In a robot's wrist, two small spindles each run in a pair of 8 × 19 × 6 mm ball bearings. This part keeps a pair's inner rings apart.
- The outer rings rest on shoulders 12.98 mm apart, held to ±0.02 mm.
- The inner rings must stand 0.02 mm further apart than that, to the same band, so that clamping doesn't load the balls.
- Inner rings: 11.5 mm across at the face. Spindle: 7.99 mm.
- An end screw clamps the stack with about 4 kN.
- Up to 5,000 rpm, in a greased sleeve with a 16 mm bore.
- Two in each robot, 600 a year.

Only the length matters here: 12.98 + 0.02 = 13 mm, held to ±0.02 mm with parallel ends. A turned ring of free-cutting steel does that cheaply at 600 a year, and steel grows with heat as the spindle does.

The outside is 11 mm, so the ring bears only on the inner rings and can't touch a seal or an outer ring. The bore is 8.2 mm and slides freely over the spindle, because the bearings do the centring.

That leaves 42 mm² of section. Under 4 kN it carries 95 MPa, and 13 mm of steel shortens by about 0.006 mm, well inside the 0.02 mm allowed between the rings.

CAD program (FreeCAD, mm):

```python
"""Spindle spacer. Stands between the inner rings of a spindle's two bearings. It is 0.02 mm longer than the sleeve's shoulders are apart, so that the end screw doesn't load the balls."""

import FreeCAD as App
import Part
from FreeCAD import Vector

SLEEVE_FROM = 21
SLEEVE_TO = 54
SPINDLE_BEARING = (8, 19, 6)
SEAL = (10, 22, 7)
SPACER_D = 11


def tube(outside, inside, z0, z1):
    base = Vector(0, 0, z0)
    return Part.makeCylinder(outside / 2, z1 - z0, base).cut(Part.makeCylinder(inside / 2, z1 - z0, base))


SLEEVE_SEATS = (SLEEVE_FROM + SPINDLE_BEARING[2], SLEEVE_TO - SEAL[2] - 1 - SPINDLE_BEARING[2])
SPINDLE_SPACER_L, SPINDLE_SPACER_BORE = SLEEVE_SEATS[1] - SLEEVE_SEATS[0], SPINDLE_BEARING[0] + 0.2

result = tube(SPACER_D, SPINDLE_SPACER_BORE, 0, SPINDLE_SPACER_L)
Part.show(result)
```
